- Drives the first reduction of a small servo from its motor shaft.
- Heights are from the motor's front face.
- Shaft: 1.0 mm diameter, 2.3 mm long, with eight ridges 0.03 mm high between 0.7 and 2.2 mm.
- Mating wheel: 42 teeth, module 0.3, 20°, hard-anodised aluminium, cut with a profile shift of −0.5 module. Its teeth lie between 0.95 and 1.95 mm, on an axis 7.5 mm away. Reduction 5.25:1.
- Surrounding bore: 4.05 mm diameter, open toward the wheel and narrowing to 3 mm at a height of 2.6 mm; the motor's pilot fills the first 0.5 mm.
- Load: 7.5 mN m at stall; 38,200 rpm free, reversing constantly.
- Greased, −20 to 60 °C. 5,000 a year.

A reduction of 5.25 against 42 teeth means eight teeth, few enough to be badly undercut. I shift the profile out by half a module, matching the wheel's inward shift, so the centres stay at 7.5 mm. The root is then 1.95 mm across and leaves 0.47 mm of wall round the shaft.

The tooth load is small: 7.5 mN m / 1.2 mm = 6.25 N. Brass is enough, and it is soft enough for the shaft's ridges to cut their own grooves in a plain 1.0 mm hole. The pinion is turned from bar and hobbed, then pressed on.

It is 1.5 mm long, which covers the 1 mm wheel with 0.25 mm to spare at each end. The tips are trimmed to 3.2 mm diameter and clear the surrounding bore by about 0.4 mm.

The part in build123d (millimetres):

```python
"""Motor pinion. z = 0 is its lower end, 0.7 above the motor's front face."""

import math
from build123d import *

STAGE_1 = (0.3, 8, 42, 0.06)  # module 0.3 is the finest hob
PRESSURE_ANGLE, SHIFT = 20, 0.5  # pinions are shifted out, wheels in
PINION_TOPPING, PINION_BACKLASH = 0.1, 0.01  # off each pinion's diameter; off each of its teeth
MOTOR_SHAFT_D = 1.0
MOTOR_PINION_L = 1.5


def tip_d(stage, wheel):
    module, pinion_teeth, wheel_teeth, _ = stage
    if wheel:
        return module * (wheel_teeth + 2 - 2 * SHIFT)
    return module * (pinion_teeth + 2 + 2 * SHIFT) - PINION_TOPPING


def backlash(stage, wheel):
    return stage[3] if wheel else PINION_BACKLASH


def polar(radius, angle):
    return radius * math.cos(angle), radius * math.sin(angle)


def gear_outline(stage, wheel):
    """Involute teeth of a stage's wheel or pinion, the first on +X."""
    module, count, shift = stage[0], stage[2 if wheel else 1], -SHIFT if wheel else SHIFT
    pressure, pitch_r = math.radians(PRESSURE_ANGLE), module * count / 2
    base_r, tip_r, root_r = pitch_r * math.cos(pressure), tip_d(stage, wheel) / 2, pitch_r - module * (1.25 - shift)
    foot_r = max(base_r, root_r)
    at_base = (math.pi / 2 + 2 * shift * math.tan(pressure) - backlash(stage, wheel) / module) / count + math.tan(pressure) - pressure
    flank = []
    for r in (foot_r, (foot_r + tip_r) / 2, tip_r):
        roll = math.acos(base_r / r)
        flank.append((r, at_base - math.tan(roll) + roll))
    foot, land, step = flank[0][1], flank[-1][1], 2 * math.pi / count
    with BuildSketch() as outline:
        with BuildLine():
            for at in (k * step for k in range(count)):
                for side in (-1, 1):
                    ThreePointArc(*(polar(r, at + side * half) for r, half in flank))
                    if foot_r > root_r:
                        Line(polar(root_r, at + side * foot), polar(foot_r, at + side * foot))
                ThreePointArc(*(polar(tip_r, at + a) for a in (-land, 0, land)))
                ThreePointArc(*(polar(root_r, at + a) for a in (foot, step / 2, step - foot)))
        make_face()
    return outline.sketch


with BuildPart() as pinion:
    extrude(gear_outline(STAGE_1, False), MOTOR_PINION_L)
    Hole(MOTOR_SHAFT_D / 2)

result = pinion.part
```
